Wires for a robot's wrist pass through a greased, hollow drive. A liner must keep grease and fast parts away from them. It turns with the forearm's drum, at up to 273°/s, while the shaft round it runs at up to 2,275 rpm.

Distances run backward from the drum's front face, on the axis:

- 0 to 4: a recess of 36 mm in the drum.
- 4 to 33: the drum's bore of 30.06, the only place to hold the liner.
- 36 to 99.5: the fast shaft's bore of 36.
- 99.5 to 138.5: a gear's bore of 34.
- 144 to 151: a fixed lip seal for a 30 mm shaft.
- 151 to 157: a hole of 36 in the housing wall, where the wires come out.

The wire bundle is 8 mm thick, needs 20 mm to twist freely, and passes a push-in bush with a 1.5 mm wall. The drum is aluminium. 1,000 a year.

A thin tube does it. The lip seal sets the outside at 30 mm, which leaves 2 mm all round in the gear's bore and 3 mm in the fast shaft. A 24 mm bore leaves a 3 mm wall and gives the wires 21 mm inside the bush.

C45 tube is turned to 159 mm, so the end stands 2 mm out of the back of the housing wall and no wire can reach the seal. Steel takes the ground finish that the lip needs, and the whole shank is ground in one pass.

At the front a collar, 34 mm across and 4 mm thick, drops into the drum's recess and fixes the depth. The shank is bonded into the drum over 29 mm; the 0.06 mm of clearance holds the adhesive, and a thin wall is spared a press fit. A 1.2 mm chamfer on the rear end leads the tube through the lip. It is blackened.

The part in build123d (millimetres):

```python
"""J4 sleeve, the liner. z runs forward along its axis: the rear end is at z = 137 and the drum's front face at z = 296."""

import math
from build123d import *

FOREARM_LENGTH = 845  # from the elbow's axis, where z = 0, to the wrist centre
ROOT = -549
COLLAR_FRONT = FOREARM_LENGTH + ROOT
J4_SLEEVE_D, J4_SLEEVE_BORE, J4_SLEEVE_BACK, J4_SLEEVE_COLLAR = 30, 24, 137, (34, 4)


def chamfered(corners):
    """The corners, with two points in place of each one whose third number is negative."""
    points = []
    for k, c in enumerate(corners):
        if len(c) > 2 and c[2] < 0:
            points += [tuple(c[i] - c[2] * (n[i] - c[i]) / math.dist(c[:2], n[:2]) for i in (0, 1)) for n in (corners[k - 1], corners[(k + 1) % len(corners)])]
        else:
            points.append(c)
    return points


def outline(corners):
    """A polygon; a third number rounds that corner, or chamfers it if it is negative."""
    corners = chamfered(corners)
    turn = sum(a[0] * b[1] - a[1] * b[0] for a, b in zip(corners, [*corners[1:], corners[0]]))
    with BuildSketch() as shape:
        Polygon(*[c[:2] for c in (corners if turn > 0 else corners[::-1])], align=None)
        for x, y, radius in [c for c in corners if len(c) > 2]:
            fillet(shape.vertices().sort_by_distance((x, y, 0))[0], radius)
    return shape.sketch


J4_SLEEVE = [(J4_SLEEVE_D / 2, J4_SLEEVE_BACK, -1.2), (J4_SLEEVE_D / 2, COLLAR_FRONT - J4_SLEEVE_COLLAR[1]), (J4_SLEEVE_COLLAR[0] / 2, COLLAR_FRONT - J4_SLEEVE_COLLAR[1]),
             (J4_SLEEVE_COLLAR[0] / 2, COLLAR_FRONT, -0.5), (J4_SLEEVE_BORE / 2, COLLAR_FRONT, -1), (J4_SLEEVE_BORE / 2, J4_SLEEVE_BACK, -1)]

with BuildPart() as sleeve:
    revolve(Plane.XZ * outline(J4_SLEEVE), Axis.Z)

result = sleeve.part
```
